- Job: one long side of a sealed, oil-filled transformer tank. It cools the oil and gives way as the oil swells.
- Datum: top edge of the tank's pan, at mid-length. The wall laps inside the pan, and inside a rim whose lower edge is 809 mm up.
- Corner posts (inside bend radius 3) have their corners at ±568 and cover 14 mm of the outer face at each end.
- Two stays, 4.76 thick, hang from the rim centred at ±298.9 and need an upright face to weld to.
- Two 6.35 mm rods run along the outside; wall and rods may reach 230 mm out.
- Heat: about 2400 W, top oil at most 60 K above the air.
- Swell: about 8.5 litres, for a pressure rise of less than 0.2 bar. A fault brings 0.36 bar.
- Outdoors, -25 to 40 °C, 25 years of daily cycles.
- 800 a year.

Cooling wants area and swelling wants thin, wide faces, so one folded sheet does both. I use 1 mm S235 from a corrugating line, with 22 hollow fins at a pitch of 45, each 175 deep and 800 high. Their faces make 22 x 2 x 0.175 x 0.8 = 6.2 m2, or 390 W/m2.

The sheet must stay thin: 1.2 mm would be 1.7 times as stiff, and the swell would then pass 0.2 bar. Inside each fin 6 mm are left for the oil; outside, 37 mm of air separate the fins.

The line pinches each fin's ends in by 1.4 a side, then presses the last 2 mm sheet on sheet and fuses the edge. Flat margins of 20 above and below lap the rim and the pan for welding. The ends stop at ±565, clear of the posts' bends. A fin at 292.5 gives each stay its face.

The folds yield in the first pressure test. Their fatigue life still needs an endurance test.

CAD program (FreeCAD, mm):

```python
"""Long wall. x runs along it, y outward from the sheet's outer face, z up; the origin is at mid-length and mid-height, 404 above the pan's top edge."""

from math import radians, sqrt, tan

import FreeCAD as App
import Part
from FreeCAD import Vector

WALL_Y = 568
WALL_T = 1
FIN_GAP = 6
FIN_H = 800
WALL_LAP = 20
FIN_W = FIN_GAP + 2 * WALL_T
FOLD_R = 2
PINCH_FLAT, PINCH_ANGLE = 20, 15
PINCH, LIP, LIP_ANGLE = 1.4, 2, 45
LONG_FINS, LONG_PITCH, LONG_DEPTH = 22, 45, 175
POST_T = 3.04
POST_R = POST_T  # a tight bend covers the square corners of pan and rim by 1.8


def outline(corners):
    """A closed face in XY through square corners: (x, y) or rounded (x, y, radius). The last corner is sharp."""
    points = [Vector(c[0], c[1], 0) for c in corners]
    edges = []
    pen = points[-1]
    for i, (x, y, *radius) in enumerate(corners):
        corner = points[i]
        if radius:
            r = radius[0]
            back = (points[i - 1] - corner).normalize() * r
            ahead = (points[(i + 1) % len(points)] - corner).normalize() * r
            middle = corner + (back + ahead) * (1 - sqrt(0.5))
            edges.append(Part.LineSegment(pen, corner + back).toShape())
            edges.append(Part.Arc(corner + back, middle, corner + ahead).toShape())
            pen = corner + ahead
        else:
            edges.append(Part.LineSegment(pen, corner).toShape())
            pen = corner
    return Part.Face(Part.Wire(edges))


def fold(depth, inset):
    """What a fin's outer face (inset 0) or its oil side (inset WALL_T) encloses: round at root and nose. At both ends the two sheets meet without a gap, and their edges are fused."""
    w, root, nose, foot, shut = FIN_W / 2 - inset, FOLD_R + inset, FOLD_R + WALL_T - inset, FIN_W, WALL_T - inset
    end = FIN_H / 2
    crease, lip = end - PINCH_FLAT, end - LIP - inset * tan(radians(LIP_ANGLE / 2))
    section = [(foot, -inset - WALL_T), (foot, -inset), (w, -inset, root), (w, depth - inset, nose)]
    pinched = [(foot, crease - (foot - w + PINCH) / tan(radians(PINCH_ANGLE))), (w - PINCH, crease), (w - PINCH, lip - (w - PINCH - shut) / tan(radians(LIP_ANGLE))), (shut, lip)]
    if shut:
        pinched += [(shut, end), (0, end)]
    side = [*((x, -z) for x, z in pinched[::-1]), *pinched]
    side += [(-x, z) for x, z in side[-2:0:-1]]

    profile = outline([*section, *((-x, *rest) for x, *rest in section[::-1])])
    profile.translate(Vector(0, 0, -end))
    body = profile.extrude(Vector(0, 0, 2 * end))
    points = [Vector(x, depth, z) for x, z in side]
    ends = Part.Face(Part.makePolygon(points + points[:1])).extrude(Vector(0, -2 * depth, 0))
    return body.common(ends)


half = WALL_Y
fins = LONG_FINS
pitch = LONG_PITCH
depth = LONG_DEPTH

length = 2 * (half - POST_R)
height = FIN_H + 2 * WALL_LAP
wall = Part.makeBox(length, WALL_T, height, Vector(-length / 2, -WALL_T, -height / 2))

places = [Vector((i - (fins - 1) / 2) * pitch, 0, 0) for i in range(fins)]
outer = fold(depth, 0)
inner = fold(depth, WALL_T)
wall = wall.fuse([outer.translated(p) for p in places]).removeSplitter()
wall = wall.cut([inner.translated(p) for p in places]).removeSplitter()

result = wall
Part.show(result)
```
